Below a robot's left elbow a short cover hides a bracket and a 46 mm servo; 30 a year. Measure down from the elbow axis, with the forearm hanging. A drum of 70 mm diameter sits on the bracket round that axis. Bracket, drum and cover swing together, up to 130 degrees, between the upper arm's two ears of 75 mm diameter, which begin 35 mm to either side of the centre line. The forearm's own cover begins at 93 mm with an oval of 86 × 84 mm, and it twists 90 degrees each way against this one. The bracket offers a pad on the body's side, 27 mm from the forearm's centre line, with two M3 threads 12 mm apart at 83 mm. On the outer side the bracket's 24 mm wide arm comes down, its face 34 mm from the centre line. The cover carries only knocks, is painted to the customer's colour, and must leave room for loops of 3.5 mm cable.

With 30 a year and colours to order, a mould can't pay, so the cover is printed from PA12 powder, smoothed and painted.

It is an open tube from 40 to 92 mm below the elbow, 5 mm clear of the drum, 2.5 mm clear of the upper arm's ears and 1 mm short of the forearm's cover. The lower edge repeats that cover's oval. Since the oval is only 2 mm off round, the two edges differ by no more than 1 mm when the forearm twists. Upward the tube draws in to 66 × 77 mm, to leave room at the elbow.

The wall is 1.5 mm, enough for knocks, and the inside stays free for cable. Two 9.4 mm bosses reach in to the bracket's pad. Their screw heads are sunk, with 3 mm of nylon under each. On the other side the plain wall clears the bracket's arm by over 1 mm. That sets the upper edge's 77 mm: at 72 mm the arm would need a relief, 28 mm wide and cut to 34.5 mm from the centre line. At the relief's two corners the tube's outer face would be only 34.0 mm from that line, so the relief would break through.

CAD program (CadQuery, mm):

```python
"""Elbow shell left."""

import math

import cadquery as cq

BOTH = (-1, 1)
CLEAR = {2: 2.4, 2.2: 2.4, 2.5: 2.9, 2.9: 3.4, 3: 3.4, 4: 4.5, 5: 5.5, 6: 6.6}
HEAD = {2: 3.8, 2.2: 4.2, 2.5: 4.5, 2.9: 5.5, 3: 5.5, 4: 7, 5: 8.5}
GRIP = 3  # nylon under a sunk screw head; the threads in the bracket get threadlocker
WALL = 1.5
BOSS = 9.4
TURN_FACE = -80
# rows run down the limb: depth below the origin, half width along X, half width along Y, power of the outline
ELBOW_ROWS = [(40, 33, 38.5, 2.4), (48, 39, 40, 2.3), (62, 42, 41, 2.2), (92, 43, 42, 2)]  # the upper edge's 38.5 clears the bracket's arm
ELBOW_FOOT = 27
ELBOW_SCREWS = [(k * 6, TURN_FACE - 3) for k in BOTH]


def section(depth, half_x, half_y, n):
    """The outline across the limb at a depth. n: 2 an ellipse, 3 full, 6 nearly square."""
    edges = []
    for high in (-half_y, half_y):
        turns = [k * math.pi / 400 for k in range(401)]
        rise = [abs(math.sin(t)) ** (2 / n) if 0 < k < 400 else 0 for k, t in enumerate(turns)]
        fine = [
            cq.Vector(half_x * math.copysign(abs(math.cos(t)) ** (2 / n), math.cos(t)), high * r, -depth)
            for t, r in zip(turns, rise)
        ]
        run = [0]
        for a, b in zip(fine, fine[1:]):
            run.append(run[-1] + (b - a).Length)
        points = [fine[0]]
        for k in range(1, 12):
            s = run[-1] * k / 12
            i = sum(r <= s for r in run) - 1
            points.append(fine[i] + (fine[i + 1] - fine[i]) * ((s - run[i]) / (run[i + 1] - run[i])))
        points.append(fine[-1])
        ways = [cq.Vector(0, math.copysign(run[-1] / 12, way * high), 0) for way in (1, -1)]
        edges.append(cq.Edge.makeSpline(points, tangents=ways, parameters=list(range(13)), scale=False))
    return cq.Wire.assembleEdges(edges)


def even(rows):
    """Rows at even steps, on curves that pass through the given ones and never overshoot them: a loft through uneven sections bulges."""
    steps = [math.hypot(b[0] - a[0], max(abs(v - u) for u, v in zip(a[1:3], b[1:3]))) for a, b in zip(rows, rows[1:])]
    rates = [[(v - u) / h for u, v in zip(a, b)] for a, b, h in zip(rows, rows[1:], steps)]
    slopes = [
        rates[0],
        *([2 * p * q / (p + q) if p * q > 0 else 0 for p, q in zip(a, b)] for a, b in zip(rates, rates[1:])),
        rates[-1],
    ]
    out, count = [], min(max(round(sum(steps) / 15), 20), 40)
    for i in range(count):
        s, k = i * sum(steps) / (count - 1), 0
        while k < len(steps) - 1 and s > steps[k]:
            s, k = s - steps[k], k + 1
        t, h = s / steps[k], steps[k]
        out.append([
            (1 + 2 * t) * (1 - t) ** 2 * a + t * (1 - t) ** 2 * h * p + t * t * (3 - 2 * t) * b + t * t * (t - 1) * h * q
            for a, b, p, q in zip(rows[k], rows[k + 1], slopes[k], slopes[k + 1])
        ])
    return out


def inside(rows, wall, past):
    """The rows of the room within a wall, which runs past both open ends."""
    out = []
    for k, (depth, half_x, half_y, n) in enumerate(rows):
        a, b = rows[max(k - 1, 0)], rows[min(k + 1, len(rows) - 1)]
        lean_x, lean_y = ((b[i] - a[i]) / (b[0] - a[0]) for i in (1, 2))
        out.append((depth, half_x - wall * math.hypot(1, lean_x), half_y - wall * math.hypot(1, lean_y), n))
    out[0] = (out[0][0] - past, *out[0][1:])
    out[-1] = (out[-1][0] + past, *out[-1][1:])
    return out


def body(rows):
    """A smooth solid down the limb through rows."""
    return cq.Workplane(obj=cq.Solid.makeLoft([section(*r) for r in even(rows)]))


def posts(spots, d, z0, z1):
    """Cylinders along +Y, from z0 to z1 beyond the foot of the bosses."""
    return (
        cq.Workplane("XZ", origin=(0, ELBOW_FOOT + z0, 0))
        .pushPoints(spots)
        .circle(d / 2)
        .extrude(-(z1 - z0))
    )


# the room leaves a boss at each screw
room = body(inside(ELBOW_ROWS, WALL, 0.05))  # ends barely past the edges, so that the drawn-in one keeps its wall
room = room.cut(posts(ELBOW_SCREWS, BOSS, 0, 150))

result = (
    body(ELBOW_ROWS)
    .cut(room)
    .cut(posts(ELBOW_SCREWS, CLEAR[3], 0, GRIP))
    .cut(posts(ELBOW_SCREWS, HEAD[3] + 1, GRIP, GRIP + 30))
)
```
